- Holds two snap-in connectors beside the encoder inside a motor's rear cover, so that the cable socket can be unplugged.
- Datum: the motor's axis and the top of an M3 standoff, 22 mm from the axis at 180°. It is the only support.
- Three-way connector: centre at 23 mm radius, 206°; cut-out 4.6 x 11.5 mm, long side tangential.
- Two-way connector: centre at 23 mm radius, 158°; cut-out 4.6 x 8.5 mm, the same way round.
- Both snap into panels 1.5 mm thick.
- Encoder: 17.5 mm radius; it must come out rearward past the plate. Leads loop back at 29.8 mm radius and beyond.
- Pushing in a plug takes up to 30 N.
- Dry, warm air; 560 V leads nearby, so no sharp edges.
- 3,000 a year.

The connectors dictate 1.5 mm sheet, and everything lies in one plane, so this is a flat laser-cut piece. Stainless 304 needs no plating afterwards, and tumbling rounds the edges that could cut a lead.

The outline is an arc from 18.7 to 27.7 mm radius and from 142° to 226°. That leaves 1.2 mm to the encoder, which can be changed with the plate in place, and about 2 mm to the looping leads. Webs round the cut-outs are at least 1.6 mm wide, and the corners have 2 mm rounds.

One 3.4 mm hole takes the screw. Pushing the three-way plug bends the plate there: 30 N x 10 mm on a section 5.6 mm wide gives about 145 MPa, under the roughly 210 MPa at which 304 yields.

CAD program (FreeCAD, mm):

```python
"""Connector plate."""

import math
import FreeCAD as App
import Part
from FreeCAD import Vector

TIE_HOLE = 3.4
POST_R = 22
STANDOFF_ANGLE = 180
PLATE_T = 1.5
PLATE_IN_R = 18.7
PLATE_OUT_R = 27.7
PLATE_FROM = 142
PLATE_TO = 226
PLATE_CORNER = 2
CONNECTOR_R, PHASE_CONNECTOR, SENSOR_CONNECTOR = 23, (206, 3), (158, 2)  # angle and number of ways
CONTACT_PITCH = 3
CONNECTOR_T = 4.4
EAR_ROOM = 0.8
CUTOUT_PLAY = 0.2

Z = Vector(0, 0, 1)


def polar(r, angle):
    return Vector(r * math.cos(math.radians(angle)), r * math.sin(math.radians(angle)), 0)


def connector_w(ways):
    return ways * CONTACT_PITCH + 0.7


plate = Part.makeCylinder(PLATE_OUT_R, PLATE_T, Vector(), Z, PLATE_TO - PLATE_FROM)
plate = plate.rotated(Vector(), Z, PLATE_FROM)
plate = plate.cut(Part.makeCylinder(PLATE_IN_R, PLATE_T))
corners = [e for e in plate.Edges if e.BoundBox.ZLength > PLATE_T / 2]
plate = plate.makeFillet(PLATE_CORNER, corners)

cutouts = []
for angle, ways in (PHASE_CONNECTOR, SENSOR_CONNECTOR):
    length = CONNECTOR_T + CUTOUT_PLAY
    width = connector_w(ways) + 2 * EAR_ROOM + CUTOUT_PLAY
    cutout = Part.makeBox(length, width, PLATE_T, Vector(CONNECTOR_R - length / 2, -width / 2, 0))
    cutouts.append(cutout.rotated(Vector(), Z, angle))
cutouts.append(Part.makeCylinder(TIE_HOLE / 2, PLATE_T, polar(POST_R, STANDOFF_ANGLE)))

result = plate.cut(cutouts)
Part.show(result)
```
